Job: half the hub of a water turbine in a pool cleaner. The other half is the same part turned over, so 60,000 a year. Datum: hub centre, z outward along the shaft; the halves meet at z 0. Four 2.9 × 13 mm tapping screws join them, two from each side.

Two vane stems, 5.5 mm across, cross at right angles in that joint plane. Both must turn through 102° in the hub. Within 10.4 mm of the centre they are cranked past each other, and sweep up to 8.1 mm from their own axes, but no more than 6.3 mm sideways, along the joint plane. The vanes start 23.7 mm from the centre.

A 12 mm bore bearing sits at z 36 to 41, with an inner ring 14.9 mm across. A 6 mm hexagon shaft enters from outside as far as z 28.3. A 9 mm spacer tube on that shaft butts on the hub's end at z 41.

The housing leaves a ball of 24 mm radius, cut off at z 16.8, then a neck of 8.4 mm radius up to the bearing.

Peak torque is 1 N m, with 25 N on the working vane, 40 mm out. Sandy water fills the hub.

The stems have to go in sideways, so the hub splits through their axes, and acetal gives them a bearing that needs no grease. Moulded, the half draws straight along the shaft.

A 23 mm radius shell, 2.8 mm thick, with a 2.3 mm flat end at 15.5 mm, leaves the middle hollow for the cranks. A stem held only in that shell, on both sides of the hub, would pass the vane's moment through its crank. Each also runs in a rib about 10 mm further in on each side. The bores are 5.8 mm, loose enough for grit. With that play a stem first bears in the shell on both sides, and must bend about 0.15 + 0.15 × 11.8 / 21.6 = 0.23 mm before it reaches the rib nearest the working vane. Until then its crank carries the moment, and must be made strong enough for it. If that rib took all of the moment, it would bear about 25 × 18.4 / 9.8 = 47 N.

The neck ends in a 12.04 mm journal with a shoulder for the bearing's inner ring. The hexagon socket is 5.95 mm across flats for 7.7 mm, then opens slightly as a lead-in.

Four screw bosses sit between the stems. Two take heads and two take threads, placed so that a turned-over half matches. Small spigots round the threaded ones centre the joint, so one tool makes both halves.

CAD program (CadQuery, mm):

```python
"""Hub half. Along Z. Two of its screw bosses take heads, and two take the threads of the other half's screws. Each stem runs in the shell and in a rib."""

import math
import cadquery as cq

WALL, DRAFT = 3.5, 1
GATE_D, DIMPLE_D, DIMPLE = 1.6, 4.2, 0.5  # the gate's width, and the width and depth of its recess
HEX_BORE = 5.95
BEARING_W = 5
JOURNAL_R = 6.02
SHOULDER_R = 7.1
HUB_R, HUB_HALF, HUB_SEAT, HUB_SCREW_R, HUB_GATE = 23, 15.5, 36, 16.2, 4.35
STEM_D = 5.5
CRANK_WEB = (6.6, 10.4)
SPIGOT_D, SPIGOT_H = 5.4, 1.2  # round the screws that join two halves
SOCKET_D = SPIGOT_D + 0.05
SOCKET_DEPTH = SPIGOT_H + 0.2
SIDE_SHAFT_X = 28.3


def polar(r, angle):
    return (r * math.cos(math.radians(angle)), r * math.sin(math.radians(angle)))


def spread(length, draft):
    """What a draft adds to a full width over a length."""
    return 2 * length * math.tan(math.radians(draft))


def peg(at, d, length, draft=0.5):
    """A pin, boss or hole along Z that narrows from its root by the draft."""
    end_d = d - spread(length, draft)
    return cq.Workplane(obj=cq.Solid.makeCone(d / 2, end_d / 2, length, cq.Vector(*at), cq.Vector(0, 0, 1)))


def hub_screws():
    return [polar(HUB_SCREW_R, 45 + 90 * k) for k in range(4)]


def spigot(at):
    """A ring round a screw, with a lead-in; it locates one half of the hub in the other."""
    r = SPIGOT_D / 2
    return (
        cq.Workplane("XZ", origin=at)
        .polyline([(1.6, 0), (r, 0), (r, 0.3 - SPIGOT_H), (r - 0.3, -SPIGOT_H), (1.6, -SPIGOT_H)])
        .close()
        .revolve(360, (0, 0, 0), (0, 1, 0))
    )


def gate_stub(z):
    """What stays of a pin gate; it breaks off just below the face."""
    return cq.Workplane(origin=(0, HUB_GATE, z - 0.1)).circle(GATE_D / 2).extrude(-DIMPLE)


def gate_notch(z):
    """The gate's recess in the narrow end of a hub."""
    s = spread(DIMPLE, 10)
    return (
        cq.Workplane(origin=(0, HUB_GATE, z))
        .rect(DIMPLE_D, 5.2)
        .workplane(offset=-DIMPLE)
        .rect(DIMPLE_D - s, 5.2 - s)
        .loft()
        .cut(gate_stub(z))
    )


# the shell
hub = cq.Workplane().sphere(HUB_R).intersect(cq.Workplane().box(60, 60, HUB_HALF, centered=(True, True, False)))
hub = hub.cut(cq.Workplane().sphere(HUB_R - 2.8).intersect(cq.Workplane().circle(25).extrude(HUB_HALF - 2.3)))

# the neck, with its shoulder and journal
neck = (
    cq.Workplane("XZ")
    .polyline([
        (3.8, HUB_HALF - 2.3), (7.3, HUB_HALF - 2.3), (SHOULDER_R - 0.1, HUB_SEAT), (JOURNAL_R, HUB_SEAT),
        (JOURNAL_R, HUB_SEAT + BEARING_W - 0.4), (JOURNAL_R - 0.4, HUB_SEAT + BEARING_W),
        (0, HUB_SEAT + BEARING_W), (0, SIDE_SHAFT_X - 2.5), (3.6, SIDE_SHAFT_X - 2.5),
    ])
    .close()
    .revolve(360, (0, 0, 0), (0, 1, 0))
)
hub = hub.union(neck).cut(peg((0, 0, 0), 7.8, HUB_HALF + 1))

# the hexagonal bore, which widens towards its mouth
hex_d = 2 * HEX_BORE / math.sqrt(3)
mouth_d = 2 * (HEX_BORE + spread(6, 0.7)) / math.sqrt(3)
hub = hub.cut(cq.Workplane(origin=(0, 0, SIDE_SHAFT_X)).polygon(6, hex_d).extrude(7.7))
hub = hub.cut(
    cq.Workplane(origin=(0, 0, SIDE_SHAFT_X + 7.7))
    .polygon(6, hex_d)
    .workplane(offset=6)
    .polygon(6, mouth_d)
    .loft()
)

# the ribs
rib_s = spread(HUB_HALF - 1, 0.5)
rib = (
    cq.Workplane(origin=(CRANK_WEB[1] + 1.4, 0, 0))
    .rect(2, 19)
    .workplane(offset=HUB_HALF - 1)
    .rect(2 + rib_s, 19 + rib_s)
    .loft()
)
for k in range(4):
    hub = hub.union(rib.rotate((0, 0, 0), (0, 0, 1), 90 * k))

# the screw bosses
for k, (x, y) in enumerate(hub_screws()):
    boss = peg((x, y, 0), (9.6, 6.4)[k % 2], HUB_HALF - 1, -DRAFT)
    hub = hub.union(boss.intersect(cq.Workplane().sphere(HUB_R - 1)))
    if k % 2:
        hub = hub.cut(peg((x, y, 0), 2.3, 12)).union(spigot((x, y, 0)))
    else:
        hub = (
            hub.cut(cq.Workplane(origin=(x, y, 0)).circle(SOCKET_D / 2).extrude(SOCKET_DEPTH))
            .cut(cq.Workplane(origin=(x, y, 0)).circle(3.2 / 2).extrude(WALL))
            .cut(peg((x, y, WALL), 6, 15, -DRAFT))
        )

# the stem bores and the gate's recess
for plane in ("YZ", "XZ"):
    hub = hub.cut(cq.Workplane(plane).circle((STEM_D + 0.3) / 2).extrude(30, both=True))
hub = hub.cut(gate_notch(HUB_SEAT + BEARING_W))

result = hub
```
